A bundle of cables, 21 mm thick, runs along the axis of a robot's forearm drive. Around it a hollow steel shaft spins at up to 3,000 rpm, while the cables turn with the forearm at 60. They need a lining between them.

It is carried at one end only, in the forearm's hub: a 26.1 mm socket, 24.5 mm deep, with a 24 mm hole beyond. From the socket's floor, the spinning shaft covers 85 to 267 mm and is 30 mm inside. A plastic bush with a 25.92 mm bore is pushed over the last 12 mm of the free end. Its skirt is 29 across inside the shaft. Its wider head begins 5 mm short of the tube's end and must clear the shaft's end by 1 mm, which puts the free end at 273 mm. Allow 20 N of side pull from the cables there. 400 a year.

Between a 21 mm bundle and a 30 mm bore there is 4.5 mm on each side for cable play, wall and running gap. A tube 26 mm outside with a 1 mm wall shares it out: 1.5 mm round the cables and 2 mm to the spinning shaft.

The tightest place is the bush's skirt, with 0.5 mm to the shaft. The free length is 248.5 mm, and 20 N at its end bends the tube by 20 × 248.5³ / (3 × 69,000 × 6,146) = 0.24 mm, so it stays clear if it is glued in straight. The socket's play alone could lean the free end by 1 mm, so that end must be held central while the adhesive sets. A plastic tube of this wall would be many times softer and would rub.

It is 6061-T6, faced on the lathe to 273 mm. The inner edges get a 0.3 mm chamfer, so the cables aren't cut when they are drawn through. The outside is left plain: one end is glued in the hub's socket with 0.05 mm all round for adhesive, and the other grips the bush by its press fit.

The part in build123d (millimetres):

```python
"""Roll sleeve."""

import math
from build123d import *

Z = Vector(0, 0, 1)


def path(corners, inset=0):
    """Lines (a, b) and arcs (a, middle, b) counter-clockwise through corners (u, v) or (u, v, radius), moved inward by inset."""
    if sum(a[0] * b[1] - a[1] * b[0] for a, b in zip(corners, corners[1:] + corners[:1])) < 0:
        corners = corners[::-1]
    bends = []
    for before, here, after in zip(corners[-1:] + corners[:-1], corners, corners[1:] + corners[:1]):
        come, go = (Vector(*here[:2]) - Vector(*before[:2])).normalized(), (Vector(*after[:2]) - Vector(*here[:2])).normalized()
        half = math.atan2(come.cross(go).Z, come.dot(go)) / 2
        inward, sense = Z.cross(come + go).normalized(), math.copysign(1, half)
        corner = Vector(*here[:2]) + inward * inset / math.cos(half)
        radius = max(here[2] - sense * inset, 0.2) if len(here) > 2 and here[2] else 0
        reach = radius * abs(math.tan(half))
        bends.append((corner - come * reach, corner + inward * sense * radius * (1 / math.cos(half) - 1), corner + go * reach))
    pieces = [piece for bend, following in zip(bends, bends[1:] + bends[:1]) for piece in (bend, (bend[2], following[0]))]
    return [piece for piece in pieces if (piece[0] - piece[-1]).length > 1e-6]


def outline(corners, inset=0):
    """The face within that path; a plain number is a circle's diameter."""
    if isinstance(corners, (int, float)):
        return Face(Wire.make_circle(corners / 2 - inset))
    return Face(Wire([Edge.make_three_point_arc(*p) if len(p) == 3 else Edge.make_line(*p) for p in path(corners, inset)]))


def turned(profile, plane=Plane.XY):
    """A section (r, z) turned about the plane's normal."""
    with BuildPart() as body:
        revolve(plane * (Plane.XZ * outline(profile)), Axis(plane.origin, plane.z_dir))
    return body.part


class Radius(float):
    """Stands for a chamfer's size at a corner that is rounded."""


def chamfered(profile):
    """The section with each corner (r, z, size) cut off by that size."""
    out = []
    for before, here, after in zip(profile[-1:] + profile[:-1], profile, profile[1:] + profile[:1]):
        if isinstance(here[-1], Radius):
            out.append(here)
            continue
        for other in (before, after) if len(here) > 2 else (None,):
            share = here[2] / math.dist(here[:2], other[:2]) if other else 0
            out.append(tuple(a + (b - a) * share for a, b in zip(here[:2], other or here)))
    return out


def machine(*features):
    for feature in features:
        feature.cut()


def shaped(section, *features):
    """A turned piece: its section (r, z, chamfer), then its holes and flats."""
    with BuildPart() as piece:
        add(turned(chamfered(section)))
        machine(*features)
    return piece.part


ROLL_SLEEVE = (26, 1)
ROLL_SLEEVE_L = 273
ROLL_SLEEVE_SECTION = [(ROLL_SLEEVE[0] / 2 - ROLL_SLEEVE[1], 0, 0.3), (ROLL_SLEEVE[0] / 2, 0), (ROLL_SLEEVE[0] / 2, ROLL_SLEEVE_L), (ROLL_SLEEVE[0] / 2 - ROLL_SLEEVE[1], ROLL_SLEEVE_L, 0.3)]

result = shaped(ROLL_SLEEVE_SECTION)
```
